Two of these close the ends of a diaphragm pump, one left and one right, so 8,000 are needed a year. Liquid enters each from below and leaves at the top. Datum: flange face x = 0 on the rod axis, x outward, z up; mm.
- Flange: clamps a 163 diameter diaphragm outside radius 54; bead groove at radius 59.5, 4.8 wide, 1.2 deep; eight M8 × 35 bolts on radius 70.5, first at 22.5°; the lowest two come from the pump's middle, with their nuts on this flange.
- Manifold joints: z −79.5 and z +62, both centred at x 39, each with two M6 screws at y ±23.
- Lower joint: holds a valve in a 33 bore, 7 deep; its flap swings up to 24 above the joint, within radius 14.
- Upper joint: a seat ring with a 27 diameter foot and a 29.5 × 2 O-ring bear on the face.
- The diaphragm's plate, radius 31, reaches x 15 at its rim and 18.5 near its middle; its 19 hexagon reaches x 26.5.
- 8.3 bar; 8 mm solids; oil, coolant, dirty water.

One casting can serve both sides if it is symmetrical front to back, so I make it so and turn it half round for the other end. It is die-cast in aluminium A380, then milled, bored and tapped at its joints.

The room opens toward the flange, and its core leaves that way. Slides from below and above form the valve pocket and the outlet. An upright column carries liquid past the dome; the narrowest bore, at the outlet, is 13 mm.

Walls are 4 mm, but the 33 bore leaves 3 mm round it, and only 1.2 mm beside the cored holes in the lower ears. Around the dome the hoop stress is 0.83 × 47 / 4 = 10 MPa. The column's flatter sides also bend, so a pressure test must prove them. It must also show that the thin wall at the bore doesn't leak into the cored holes, since boring can open pores there.

The upper screw ears stand in the way of the top two flange bolts. Their holes are slotted, so that the bolts can be tilted in before the chamber goes on the pump. The lower ears stand right in front of the lowest two bolts, so these come from the other side. The ledge over the lower ears starts inside the column, which keeps the valve pocket's wall closed.

The part in FreeCAD (millimetres):

```python
"""Liquid chamber."""

import FreeCAD as App
import Part
from FreeCAD import Vector
from math import asin, cos, radians, sin, sqrt, tan

STOCK, DRAFT, WALL, RIB = 0.5, 1.5, 4, 3
SLOPE = tan(radians(DRAFT))
M6 = 6
M8_CLEAR = 9
AXIS_Z = 142.5
LOWER_JOINT_Z, UPPER_JOINT_Z = 63, 204.5
FLANGE_R, BOLT_R, BOLTS = 81.5, 70.5, 8
CENTRE_X = 60.5
RIM_GAP = 2
FLANGE_T = 9.5
CHAMBER_X = CENTRE_X + RIM_GAP
CLAMP_R, RELIEF_R, RELIEF_DEPTH, BOLT_BOSS_R = 54, (66.5, 77.5), 4, 8
BEAD_R = 59.5
BEAD_GROOVE_W = 4.8
BEAD_GROOVE_DEPTH = 1.2
VALVE_X, PAD_R, EAR_R, EAR_Y = 101.5, 20, 9, 23
CHECK_BORE = 33
CHECK_DEPTH = 7
CHECK_LEAD = (0.3, 0.5)
POCKET_R = 14
RISER_R = 12.5
COLUMN_X = VALVE_X - CHAMBER_X
LOWER_FACE, UPPER_FACE = LOWER_JOINT_Z - AXIS_Z, UPPER_JOINT_Z - AXIS_Z
COLUMN = ((-56, 59.5, 19.5), (49, 50, 13))  # height, nose and half width at its foot and at its head
COLUMN_STEP, DOME_H, DOME_R, DOME_EDGE, DOME_BLEND = -45.5, 36.5, 51.2, 15.5, 2.5
SLIDE_W = 68
SEAT_CUTTER = 10
SEAT_Z = 53
EAR_CORES = [(7.5, side * 18.5) for side in (-1, 1)]
SLIDE_FACE = [(FLANGE_T + 0.25, -FLANGE_R), (FLANGE_T + 1.2, 0), (FLANGE_T + 0.25, FLANGE_R)]
COLUMN_UNDERSIDE = [(0, COLUMN_STEP - 2), (COLUMN_X - EAR_R - 3, COLUMN_STEP), (COLUMN_X - EAR_R, COLUMN[0][0] - 0.5)]
LOWER_EAR_TOP = [(COLUMN_X - EAR_R - 0.4, COLUMN[0][0] + 1.2), (70, COLUMN[0][0] + 0.3)]  # it begins inside the column, so that the valve pocket's wall is closed
UPPER_EAR_UNDERSIDE = [(0, COLUMN[1][0] - 0.9), (70, COLUMN[1][0] + 0.2)]
SEAT_ENDS = (15, 40)
X_AXIS, Z_AXIS = Vector(1, 0, 0), Vector(0, 0, 1)


def around(r, count, start):
    return [(r * cos(radians(start + k * 360 / count)), r * sin(radians(start + k * 360 / count))) for k in range(count)]


BOLT_SPOTS = around(BOLT_R, BOLTS, 180 / BOLTS)
EARS = [(0, -EAR_Y), (0, EAR_Y)]


def facing(z, way):
    """A plane on the column's axis that faces up (1) or down (-1)."""
    return App.Placement(Vector(COLUMN_X, 0, z), App.Rotation(X_AXIS, 0 if way > 0 else 180))


def across(x):
    """A plane that faces along x, with its own x along y."""
    return App.Placement(Vector(x, 0, 0), App.Rotation(Vector(1, 1, 1), 120))


def placed(shape, on):
    """Moves a shape from the origin onto a plane."""
    shape.Placement = on.multiply(shape.Placement)
    return shape


def outline(*corners):
    """A polygon; a third number rounds that corner."""
    points = [Vector(c[0], c[1], 0) for c in corners]
    count = len(points)
    ends, arcs = [], []
    for k, corner in enumerate(corners):
        point = points[k]
        if len(corner) > 2:
            r = corner[2]
            before = (points[k - 1] - point).normalize()
            after = (points[(k + 1) % count] - point).normalize()
            half = before.getAngle(after) / 2
            start, end = point + before * (r / tan(half)), point + after * (r / tan(half))
            middle = point + (before + after).normalize() * (r / sin(half) - r)
            ends.append((start, end))
            arcs.append(Part.Arc(start, middle, end).toShape())
        else:
            ends.append((point, point))
            arcs.append(None)
    edges = []
    for k in range(count):
        if arcs[k]:
            edges.append(arcs[k])
        edges.append(Part.LineSegment(ends[k][1], ends[(k + 1) % count][0]).toShape())
    return Part.Face(Part.Wire(edges))


def upright(y, *corners):
    """An outline in XZ."""
    return placed(outline(*corners), App.Placement(Vector(0, y, 0), App.Rotation(X_AXIS, 90)))


def turned(on, *corners):
    """Revolves (radius, height) corners about a plane's z."""
    return placed(upright(0, *corners).revolve(Vector(), Z_AXIS, 360), on)


def slab(half, *corners):
    """Extrudes an outline in XZ both ways."""
    return upright(-half, *corners).extrude(Vector(0, 2 * half, 0))


def slot(x, y, z, length, width):
    """The wire of a slot along y, centred on a point."""
    r, half = width / 2, (length - width) / 2
    a, b = Vector(x + r, y + half, z), Vector(x - r, y + half, z)
    c, d = Vector(x - r, y - half, z), Vector(x + r, y - half, z)
    return Part.Wire([
        Part.Arc(a, Vector(x, y + half + r, z), b).toShape(),
        Part.LineSegment(b, c).toShape(),
        Part.Arc(c, Vector(x, y - half - r, z), d).toShape(),
        Part.LineSegment(d, a).toShape(),
    ])


def cones(on, spots, r1, r2, depth):
    """Cones that rise from spots on a plane."""
    return placed(Part.makeCompound([Part.makeCone(r1, r2, depth, Vector(x, y, 0)) for x, y in spots]), on)


def rib(root, tip, thick):
    """A rib from the flange to a valve housing, which thins away from the root height."""
    way = 1 if tip > root else -1
    wide, thin = thick / 2 + SLOPE, thick / 2 - abs(tip - root) * SLOPE
    start, end = FLANGE_T - 1, COLUMN_X - PAD_R + 2
    corners = [(-wide, root - way), (wide, root - way), (thin, tip), (-thin, tip), (-wide, root - way)]
    profile = Part.makePolygon([Vector(start, y, z) for y, z in corners])
    return Part.Face(profile).extrude(Vector(end - start, 0, 0))


def pad(on, depth, angle):
    """A valve housing with two ears, which are square toward the flange."""
    lean = asin((PAD_R - EAR_R) / EAR_Y)
    sections = []
    for height in (0, depth):
        inset = height * tan(radians(angle))
        pad_r, ear_r = PAD_R - inset, EAR_R - inset
        nose, tip = pad_r / cos(lean), EAR_Y + ear_r / sin(lean)
        corners = [(-ear_r, side * (tip + ear_r / tan(lean)), ear_r) for side in (1, -1)]
        sections.append(outline((nose, 0, pad_r), *corners).OuterWire.translated(Vector(0, 0, height)))
    ears = Part.makeLoft(sections, True, True)
    back = Part.makeCone(PAD_R, PAD_R - depth * tan(radians(angle)), depth, Vector(), Z_AXIS, 180)
    back = back.rotated(Vector(), Z_AXIS, 90)
    return placed(ears.fuse(back).removeSplitter(), on)


def column(wall, back):
    """The chamber's upright passage, which tapers upward, set in by wall."""
    sections = []
    for z, nose, half in COLUMN:
        root, tip = half - wall + (COLUMN_X - back) * SLOPE, half - wall - (nose - wall - COLUMN_X) * SLOPE
        section = outline((back, -root), (nose - wall, -tip, tip - 1), (nose - wall, tip, tip - 1), (back, root))
        sections.append(section.OuterWire.translated(Vector(0, 0, z)))
    return Part.makeLoft(sections, True, True)


def crown_radius(edge, height):
    """The radius of a round crown that rises from an (x, radius) edge."""
    rise = height - edge[0]
    return (rise**2 + edge[1] ** 2) / (2 * rise)


def dome(rim, edge, height):
    """A dish about x: (x, radius) corners up to the edge of a round crown."""
    radius = crown_radius(edge, height)
    half = asin(edge[1] / radius) / 2
    top = Vector(height, 0, 0)
    points = [top, Vector(rim[0][0], 0, 0)] + [Vector(x, r, 0) for x, r in (*rim, edge)]
    edges = [Part.LineSegment(a, b).toShape() for a, b in zip(points, points[1:])]
    middle = Vector(height - radius * (1 - cos(half)), radius * sin(half), 0)
    edges.append(Part.Arc(points[-1], middle, top).toShape())
    return Part.Face(Part.Wire(edges)).revolve(Vector(), X_AXIS, 360)


CHAMBER_FACES = facing(LOWER_FACE, -1), facing(UPPER_FACE, 1)
EAR_T = COLUMN[0][0] - LOWER_FACE, UPPER_FACE - COLUMN[1][0]
CHECK_MOUTH = [(0, STOCK), (CHECK_BORE / 2 - 0.3, STOCK), (CHECK_BORE / 2 - 0.7, STOCK - CHECK_DEPTH), (POCKET_R, STOCK - CHECK_DEPTH)]


def flange_hollows(on):
    # The groove for the diaphragm's bead, the bolt holes, and the hollows between them
    half, depth = BEAD_GROOVE_W / 2, BEAD_GROOVE_DEPTH + STOCK
    groove = turned(on, (BEAD_R - half - 0.1, 0), (BEAD_R + half + 0.1, 0), (BEAD_R + half - 0.3, depth, 0.5), (BEAD_R - half + 0.3, depth, 0.5))
    depth = RELIEF_DEPTH + STOCK
    lean = depth * tan(radians(4))
    relief = turned(on, (RELIEF_R[0], 0), (RELIEF_R[1], 0), (RELIEF_R[1] - lean, depth), (RELIEF_R[0] + lean, depth))
    relief = relief.cut(cones(on, BOLT_SPOTS, BOLT_BOSS_R, BOLT_BOSS_R + lean, depth))
    bolts = cones(on, BOLT_SPOTS, M8_CLEAR / 2 + 0.3, M8_CLEAR / 2, FLANGE_T + 2)
    return [groove, relief, bolts]


def chamber_cores():
    # The room behind the diaphragm, the suction valve's pocket and the discharge port
    floor, roof = COLUMN_STEP + WALL, COLUMN[1][0] - WALL
    back = across(-STOCK)
    room = (
        column(WALL, DOME_EDGE - 5)
        .common(slab(30, (0, floor - 1), (60, floor + 1), (60, roof - 1), (0, roof + 1)))
        .fuse(dome([(-STOCK, CLAMP_R + 1), (1.5, CLAMP_R - 1.5), (6, CLAMP_R - 2.3)], (DOME_EDGE - 3, DOME_R - WALL), DOME_H - WALL - 0.5))
    )
    # slots, in which the top bolts tilt to pass over the ears
    depth, width = FLANGE_T + 2, M8_CLEAR + 0.8
    narrow = width - 2 * depth * SLOPE
    slots = [
        Part.makeLoft([slot(y, z - 1.8 / 2, 0, 1.8 + width, width), slot(y, z - 1.8 / 2, depth, 1.8 + narrow, narrow)], True, True)
        for y, z in BOLT_SPOTS[1:3]
    ]
    cores = [room, *flange_hollows(back), placed(Part.makeCompound(slots), back)]
    passages = ([*CHECK_MOUTH, (POCKET_R - 1, LOWER_FACE - floor - 2), (0, LOWER_FACE - floor - 2)],
                [(0, STOCK), (RISER_R, STOCK), (RISER_R - 0.4, 4 - EAR_T[1]), (7, -EAR_T[1]), (6.5, roof - UPPER_FACE - 3), (0, roof - UPPER_FACE - 3)])
    for face, passage in zip(CHAMBER_FACES, passages):
        cores.append(turned(face, *passage))
    for z, way, thick in ((LOWER_FACE, -1, EAR_T[0]), (UPPER_FACE, 1, EAR_T[1])):
        depth = thick - 3
        cores.append(cones(facing(z + way * STOCK, -way), EAR_CORES, 2.3, 2.3 - depth * tan(radians(1)), depth + STOCK))
    return cores


def beside_column(edge):
    """Whether an edge runs up the dome where a side of the column meets it."""
    box = edge.BoundBox
    return box.XMin > DOME_EDGE / 2 and box.XMax < DOME_H + 1 and box.ZLength > 20


def dome_skirt(edge):
    """The foot and the head, as (radius, x), of the cone that carries the dome's crown."""
    foot, lean = DOME_R + 7, 7 / DOME_EDGE
    radius = crown_radius(edge, DOME_H)
    centre = DOME_H - radius
    a, b, c = 1 + lean**2, centre + foot * lean, centre**2 + foot**2 - radius**2
    x = (b + sqrt(b**2 - a * c)) / a
    return (foot, 0), (foot - lean * x, x)


def chamber_casting():
    (foot_z, foot_nose, _), (head_z, head_nose, _) = COLUMN
    middle = across(0)
    flange = turned(middle, (0, -STOCK), (FLANGE_R, -STOCK), (FLANGE_R - FLANGE_T * SLOPE, FLANGE_T - 0.7), (FLANGE_R - 1, FLANGE_T), (0, FLANGE_T))
    # draft for the slides behind the valve pads
    slide_faces = slab(SLIDE_W / 2, (1, -FLANGE_R), *SLIDE_FACE, (1, FLANGE_R)).common(
        Part.makeCylinder(FLANGE_R - 1.3, DOME_H, Vector(), X_AXIS)
    )
    flange = flange.fuse(slide_faces).removeSplitter()

    crown_edge = (2, DOME_R + 10)
    body = (
        column(0, FLANGE_T - 1)
        .cut(slab(30, *COLUMN_UNDERSIDE, (0, foot_z - 1)))
        .fuse(dome([(1, DOME_R + 10)], crown_edge, DOME_H))
        .removeSplitter()
    )
    body = body.makeFillet(DOME_BLEND, [edge for edge in body.Edges if beside_column(edge)])
    # below the crown, the dome goes on as a cone
    skirt_foot, skirt_head = dome_skirt(crown_edge)
    body = body.cut(Part.makeCylinder(FLANGE_R, skirt_head[1], Vector(), X_AXIS)).fuse(
        turned(middle, (0, 0), skirt_foot, skirt_head, (0, skirt_head[1]))
    )

    lower_pad = pad(facing(COLUMN_STEP + 1, -1), COLUMN_STEP + 1 - LOWER_FACE + STOCK, 0.75).cut(
        slab(40, *LOWER_EAR_TOP, *[(x, 0) for x, _ in LOWER_EAR_TOP[::-1]])
    )
    upper_pad = pad(facing(head_z - 1, 1), EAR_T[1] + 1 + STOCK, 1).cut(
        slab(40, *UPPER_EAR_UNDERSIDE, *[(x, 0) for x, _ in UPPER_EAR_UNDERSIDE[::-1]])
    )
    for piece in (
        lower_pad,
        upper_pad,
        flange,
        rib(COLUMN_STEP, LOWER_FACE + 3, WALL + 0.5),
        rib(head_z, UPPER_FACE - 1, WALL),
        slab(RIB / 2, (foot_nose - 2, foot_z), (foot_nose + 1.5, foot_z, 1), (head_nose + 2.2, head_z - 8, 1), (head_nose - 1, head_z - 7)),
    ):
        body = body.fuse(piece)
    body = body.removeSplitter()
    for core in chamber_cores():
        body = body.cut(core)
    return body


side = 2 * FLANGE_R + 1
part = chamber_casting().cut(Part.makeBox(2 * STOCK, side, side, Vector(-2 * STOCK, -side / 2, -side / 2)))
for face in CHAMBER_FACES:
    length, width = 2 * PAD_R + 1, 2 * (EAR_Y + EAR_R) + 1
    part = part.cut(placed(Part.makeBox(length, width, 2 * STOCK, Vector(-length / 2, -width / 2, 0)), face))
for way in (-1, 1):
    for side in (-1, 1):
        seat = slot(FLANGE_T + SEAT_CUTTER / 2, side * sum(SEAT_ENDS) / 2, way * SEAT_Z, SEAT_ENDS[1] - SEAT_ENDS[0] + SEAT_CUTTER, SEAT_CUTTER)
        part = part.cut(Part.Face(seat).extrude(Vector(0, 0, way * (FLANGE_R - SEAT_Z))))
for face, thick in zip(CHAMBER_FACES, EAR_T):
    for x, y in EARS:
        part = part.cut(placed(Part.makeCylinder(M6 / 2, thick + 3, Vector(x, y, -(thick + 3))), face))

# The bore that takes a check valve and its seat ring, with a lead-in for the rubber
r = CHECK_BORE / 2
part = part.cut(turned(CHAMBER_FACES[0], (0, 0), (r + CHECK_LEAD[0], 0), (r, -CHECK_LEAD[1]), (r, -CHECK_DEPTH), (0, -CHECK_DEPTH)))

result = part.removeSplitter()
Part.show(result)
```
